Phase U of a three-phase star winding has four coils in series, on every third tooth of a twelve-tooth stator. The motor must turn 4,000 rpm unloaded at 36 V. One turn on each tooth is worth about 0.73 V between two leads at 1,000 rpm. Current is 6.5 A continuously and 19 A for 2 s.

Heights count from the rear face of the 44.8 mm stack. The teeth are 4 mm wide with 0.25 mm liners. Rounded saddles, 3 mm high, cover their ends, between a fence at radius 17.2 and posts from radius 25.4 to 26.6 that stand 6 mm high. The housing's bore is 58 mm. At least 2.7 mm must stay open between finished coils on neighbouring teeth.

U starts on tooth 0. Its lead joins over tooth 3, at radius 18.8 and height 6.8; the star point lies over tooth 8, at radius 20.5 and height 7.3. Phases V and W follow, one tooth on each. We need 1,500 a year.

Speed fixes the turns: 36 V / (12 x 0.73 V) gives about 4,100 rpm, so each tooth gets twelve.

The phase is one enamelled copper wire, needle wound in place, with no joints between its coils. The copper is 0.85 mm thick, 0.91 over the enamel. Eight turns run inwards from radius 24.9. Four more lie in their grooves, where the slot is wider, and run back out. That leaves a 3.0 mm lane between neighbouring coils, where 2.7 must stay open for the needle; the same coil in 1 mm copper would leave only about 2.1.

From coil to coil the wire passes behind two posts at radius 28, first 5 mm high and then 3.5. The next phase's link crosses the same post 1.5 mm higher, so the two don't touch. Both tails run over the finished coil heads to their joints. The phase has about 0.17 ohm.

CAD program (CadQuery, mm):

```python
"""Winding U."""

from math import cos, radians, sin, tan
import cadquery as cq

SLOTS = 12
SHEETS = 128
SHEET_T = 0.35
SLOT_ANGLE = 360 / SLOTS
STACK_L = SHEETS * SHEET_T  # stacked and bonded to this height within one sheet
TOOTH_W = 4
LINER_T = 0.25
SADDLE_H = 3
COPPER_D = 0.85
ENAMEL = 0.03
WIRE_D = COPPER_D + 2 * ENAMEL
WIRE_PITCH, WIRE_BEND = WIRE_D + 0.02, 1.6
LAYERS, COIL_OUT = (8, 4), 24.9  # turns in each layer, radius of the first turn
LAST_TURN = COIL_OUT - 1.5 * WIRE_PITCH
PHASES = 3
COIL_SIDE = TOOTH_W / 2 + LINER_T + WIRE_PITCH / 2
SECOND_SIDE = COIL_SIDE + WIRE_PITCH * sin(radians(60))
CROWNS = (SADDLE_H + WIRE_PITCH / 2, SADDLE_H + WIRE_PITCH / 2 + 1.5)  # of each layer over the stack's ends
COIL_TOP = CROWNS[1] + WIRE_D / 2
LINK_R, LINK_BEND, LINK_HEIGHTS = 28, 5, (5.4, 5, 3.5, 2.7)  # from coil to coil behind the posts
TAIL_BEND = 3
SLEEVE_D = 2.7
JOINT_AT = 0.5
STAR_SLEEVE_D = 3.7
SPLICE_L = 4
STAR_SPREAD = 0.6
JOINT_TOOTH, JOINT_R, STAR_TOOTH, STAR_R = 3, 18.8, 8, 20.5  # coil heads that carry the joints
JOINT_H, STAR_H = COIL_TOP + SLEEVE_D / 2, COIL_TOP + STAR_SLEEVE_D / 2
JOINTS = [(JOINT_R, JOINT_H), (JOINT_R + SLEEVE_D / 2, JOINT_H + SLEEVE_D * sin(radians(60))), (JOINT_R + SLEEVE_D, JOINT_H)]
STAR_BUNDLE = [(STAR_SPREAD * cos(radians(a)), STAR_SPREAD * sin(radians(a))) for a in (-30, 90, 210)]
STAR_ENDS = [(STAR_R + out, STAR_H + up) for out, up in STAR_BUNDLE]


def on_tooth(angle, out, across, height=0):
    """A point given along and across the tooth at that angle."""
    c, s = cos(radians(angle)), sin(radians(angle))
    return cq.Vector(out * c - across * s, out * s + across * c, height)


def bends(way):
    """For each corner of a wire's way [(point, bend radius), ...]: its bend's start, middle and end, and the headings before and after."""
    for (before, _), (corner, radius), (after, _) in zip(way, way[1:], way[2:]):
        into, out = (corner - before).normalized(), (after - corner).normalized()
        half = into.getAngle(out) / 2
        middle = corner + (out - into).normalized() * (radius * (1 / cos(half) - 1))
        yield corner - into * (radius * tan(half)), middle, corner + out * (radius * tan(half)), into, out


def hairpin(angle, rises, falls, crown):
    """A half turn over the end of a tooth, between two runs at (along, across) the tooth; like a bend."""
    way = cq.Vector(0, 0, 1 if crown > 0 else -1)
    a, b = on_tooth(angle, *rises, crown), on_tooth(angle, *falls, crown)
    drop = way * ((b - a).Length / 2)
    return a - drop, (a + b) * 0.5, b - drop, way, way * -1


def coil_turns():
    """Each turn's place along and across the tooth, and its crown. The first layer runs in; the second lies in its grooves where the slot is wide, and runs out."""
    first = [(COIL_OUT - k * WIRE_PITCH, COIL_SIDE, CROWNS[0]) for k in range(LAYERS[0])]
    return first + [(LAST_TURN - k * WIRE_PITCH, SECOND_SIDE, CROWNS[1]) for k in reversed(range(LAYERS[1]))]


def coil(angle):
    """Heights count from the stack's rear face."""
    turns = coil_turns()
    for (out, side, crown), following in zip(turns, turns[1:] + [None]):
        yield hairpin(angle, (out, -side), (out, side), -STACK_L - crown)
        if following:
            yield hairpin(angle, (out, side), (following[0], -following[1]), following[2])


def winding_way(phase):
    """One wire from its lead's joint, round four teeth, to the star point: its first point, its bends and its last point."""
    (joint_r, joint_h), (star_r, star_h) = JOINTS[phase], STAR_ENDS[phase]
    teeth = range(phase, SLOTS, PHASES)

    def at(tooth, out, across, height, radius=WIRE_BEND):
        return on_tooth(tooth * SLOT_ANGLE, out, across, height), radius

    def over_slot(tooth, out, height):
        return at(tooth, out, out * tan(radians(SLOT_ANGLE / 2)), height, TAIL_BEND)

    start, end = at(JOINT_TOOTH, joint_r, JOINT_AT, joint_h), at(STAR_TOOTH, star_r, -SPLICE_L / 2, star_h)
    way = [start, *(over_slot(k, joint_r, joint_h if k == JOINT_TOOTH - 1 else JOINT_H) for k in reversed(range(phase, JOINT_TOOTH)))]
    turns = []
    for tooth in teeth:
        way += [at(tooth, COIL_OUT, -COIL_SIDE, h) for h in (JOINT_H if tooth == teeth[0] else LINK_HEIGHTS[-1], 0)]
        turns += [*bends(way), *coil(tooth * SLOT_ANGLE)]
        way = [at(tooth, LAST_TURN, SECOND_SIDE, h) for h in (0, star_h if tooth == teeth[-1] else LINK_HEIGHTS[0])]
        if tooth != teeth[-1]:
            way += [at(tooth + k, LINK_R, 0, LINK_HEIGHTS[k], LINK_BEND) for k in range(1, PHASES)]
    way += [*(over_slot(k, star_r, star_h) for k in reversed(range(STAR_TOOTH, teeth[-1]))), end]
    return start[0], [*turns, *bends(way)], end[0]


phase = 0

first, turns, last = winding_way(phase)
at, edges = first, []
for start, middle, end, _, _ in turns:
    edges += [cq.Edge.makeLine(at, start), cq.Edge.makeThreePointArc(start, middle, end)]
    at = end
path = cq.Wire.assembleEdges([*edges, cq.Edge.makeLine(at, last)])

wire = (
    cq.Workplane(cq.Plane(origin=first, normal=turns[0][0] - first))
    .circle(WIRE_D / 2)
    .sweep(path, transition="transformed", clean=False)
)

result = wire
```
